We need the pinion that steers a pallet stacker's drive wheel. It hangs on a gearmotor's shaft and turns a ring gear of module 3, 95 teeth and 20° pressure angle, at a centre distance of 171 mm.

Heights are measured down from the shaft's shoulder. The ring gear's teeth lie from 3 to 28 mm. The shaft is 20 mm in diameter, ends at 29 mm and has an M6 thread in its end for a screw and washer. Its key is 6 x 6 x 25 mm.

The wheel needs up to 480 N m at the ring gear, in both directions, and moves to and fro all day over half a turn. Play in the steering should stay under 0.2° at the wheel. The mesh is greased and sits above the floor's dust. Build rate: 150 trucks a year, one pinion each.

The centre distance fixes the tooth count: 2 x 171 / 3 - 95 = 19, which is also enough to avoid undercut. The ratio is 5, so the pinion sees 96 N m at peak. That is 3.4 kN at its 28.5 mm pitch radius, and over the 25 mm of shared face it bends the teeth with about 145 MPa.

Half a turn of the wheel turns the pinion 2.5 times, so all 19 teeth work, loaded both ways all day, and the key presses on its slot with about 200 MPa at peak. I choose 42CrMo4, turned, broached and hobbed, then hardened and ground in the bore.

The pinion is 30 mm long. It covers the ring's teeth by 2 mm or more at each end, and it stands 1 mm past the shaft, so the end washer clamps the pinion and not the shaft. The keyway lies under a tooth, where the rim is thickest. The teeth are cut 0.15 mm thin. With the same on the ring gear, that makes 0.12° of play at the wheel.

The limit on play sets the keyway's width. D10, a sliding fit, can leave the key 0.108 mm. At the key's top, 12.5 mm from the axis, that is 0.5° at the pinion and 0.1° at the wheel, so the play could reach 0.22° where 0.2° is allowed, and the key would hammer at each reversal. So the slot is 5.97 mm wide, to P9, 5.958 to 5.988 mm, gauged after hardening. That leaves the key 0.018 mm at most, and the wheel 0.14°. The key can now be up to 0.042 mm wider than its slot, so the pinion is drawn onto it with a stud and nut in the shaft's thread, not struck.

The part in CadQuery (millimetres):

```python
"""Pinion. z runs up from its lower end; the shaft's shoulder is at z = 30."""

import math
import cadquery as cq


def polar(radius, angle):
    return (radius * math.cos(math.radians(angle)), radius * math.sin(math.radians(angle)))


def cos(angle):
    return math.cos(math.radians(angle))


MODULE = 3
PINION_TEETH = 19
BACKLASH = 0.15
PINION_W = 30
SHAFT_D = 20
KEYWAY = (5.97, SHAFT_D / 2 + 2.8)  # DIN 6885, P9


def gear_outline(teeth):
    """Involute teeth of 20 degrees, the first on +x."""
    pitch = MODULE * teeth / 2
    base, tip, root = pitch * cos(20), pitch + MODULE, pitch - 1.25 * MODULE
    involute = lambda r: math.degrees(math.tan(math.acos(min(base / r, 1))) - math.acos(min(base / r, 1)))
    half = lambda r: math.degrees((math.pi * MODULE / 2 - BACKLASH) / 2 / pitch) + involute(pitch) - involute(r)
    foot, step = max(base, root), 360 / teeth
    middle = (foot + tip) / 2
    gear = cq.Workplane("XY").moveTo(*polar(root, -half(root)))
    for k in range(teeth):
        angle = k * step
        if foot > root:
            gear = gear.lineTo(*polar(foot, angle - half(foot)))
        gear = (
            gear.threePointArc(polar(middle, angle - half(middle)), polar(tip, angle - half(tip)))
            .threePointArc(polar(tip, angle), polar(tip, angle + half(tip)))
            .threePointArc(polar(middle, angle + half(middle)), polar(foot, angle + half(foot)))
        )
        if foot > root:
            gear = gear.lineTo(*polar(root, angle + half(root)))
        gear = gear.threePointArc(polar(root, angle + step / 2), polar(root, angle + step - half(root)))
    return gear.close()


bore = cq.Workplane("XY").circle(SHAFT_D / 2).extrude(PINION_W)
keyway = cq.Workplane("XY").box(KEYWAY[1], KEYWAY[0], PINION_W, centered=(False, True, False))

pinion = gear_outline(PINION_TEETH).extrude(PINION_W).cut(bore).cut(keyway)

result = pinion
```
